Behind a motor's rear bearing sits a plate that closes the bearing's bore and carries the resolver. Take z = 0 in the housing face that it bears on, minus toward the tail.

- Housing: bore 35 mm; three M3 threads on a 45 mm circle at 45°, 165° and 285°.
- A wave spring for the bearing presses with 110 N on a face at z = +6.
- The shaft, 15 mm across, turns inside it. A circlip on the shaft, 21 mm across, turns 1 mm beyond the spring's face.
- Resolver flange: 55 mm across, 2 mm thick, its front face at z = -3. It must turn for setting and then be clamped by three cleats, 7.4 mm wide, on M3 screws at radius 31.2 mm and 105°, 225° and 345°. The cleats mustn't swing off while a screw is eased.
- A grommet, 11.2 mm across, stands on the housing at radius 40.5 mm and 199°.
- 6,000 a year.

Nearly every face here is round and must be concentric, so the plate is turned from 6061-T6 bar on both sides and needs no casting die.

The spigot is 34.96 mm across and 6 mm long; it centres the plate and presses the wave spring. On the tail side a 55 mm recess, 2.5 mm deep, centres the resolver while it is turned. The three plate screws are countersunk into the floor of that recess, so the resolver lies flat over them. The 27 mm bore clears the shaft by 6 mm all round, and is wider than the circlip in front of it.

Each cleat lies in a milled bed 7.6 mm wide and 0.7 mm deep, which stops it from swinging. The resolver's flange stands 0.2 mm proud of the beds, so the cleats press on it and not only on the plate.

The plate is 70 mm across and would just touch the grommet. A flat 34 mm from the axis clears it.

The part in FreeCAD (millimetres):

```python
"""Rear plate."""

import FreeCAD as App
import Part
from FreeCAD import Vector

lead_in = 0.5
clear_of = {3: 3.4, 4: 4.5}
sink_d = 7.2
rear_od = 35
lead_angle = 199
plate_d, plate_t, plate_flat = 70, 5.5, 34
plate_spigot = 6
plate_bore = 27
plate_screw_r = 22.5
plate_screw_angle = 45
resolver_flange_d = 55
resolver_flange_t = 2
cleat_r = 31.2
cleat_angle = 105
cleat_w = 7.4
bed_w, bed_t = cleat_w + 0.2, 0.7  # each cleat lies in a bed, so that it can't swing off the flange while its screw is eased
clamp_gap = 0.2  # the resolver's flange stands so far proud of the beds, so that the cleats bear on it
recess_t = resolver_flange_t + bed_t - clamp_gap


def outline(corners):
    """A closed outline."""
    points = [Vector(x, 0, z) for x, z in corners]
    return Part.Face(Part.makePolygon(points + points[:1]))


def polar(shape, count, start_angle):
    """Copies of a shape, evenly spaced about the Z axis."""
    return [shape.rotated(Vector(0, 0, 0), Vector(0, 0, 1), start_angle + i * 360 / count) for i in range(count)]


plate_outside = [(rear_od / 2 - 0.02 - lead_in, plate_spigot), (rear_od / 2 - 0.02, plate_spigot - lead_in), (rear_od / 2 - 0.02, 0),
                 (plate_d / 2, 0), (plate_d / 2, 0.3 - plate_t), (plate_d / 2 - 0.3, -plate_t)]
plate_recess = [(resolver_flange_d / 2 + 0.3, -plate_t), (resolver_flange_d / 2, 0.3 - plate_t), (resolver_flange_d / 2, recess_t - plate_t), (plate_bore / 2, recess_t - plate_t)]

plate = outline([*plate_outside, *plate_recess, (plate_bore / 2, plate_spigot)]).revolve(Vector(0, 0, 0), Vector(0, 0, 1), 360)

flat = Part.makeBox(10, 30, 3 * plate_t, Vector(plate_flat, -15, -1.5 * plate_t))
plate = plate.cut(polar(flat, 1, lead_angle))

bed = Part.makeBox(10, bed_w, 2 * bed_t, Vector(cleat_r - 5, -bed_w / 2, -plate_t - bed_t))
plate = plate.cut(polar(bed, 3, cleat_angle))

cleat_hole = Part.makeCylinder(1.5, 3 * plate_t, Vector(cleat_r, 0, -1.5 * plate_t))
plate = plate.cut(polar(cleat_hole, 3, cleat_angle))

screw_seat = Vector(plate_screw_r, 0, recess_t - plate_t)
screw_hole = Part.makeCylinder(clear_of[3] / 2, plate_t, screw_seat)
screw_sink = Part.makeCone(sink_d / 2, 0, sink_d / 2, screw_seat)
plate = plate.cut(polar(screw_hole.fuse(screw_sink), 3, plate_screw_angle))

result = plate.removeSplitter()
Part.show(result)
```
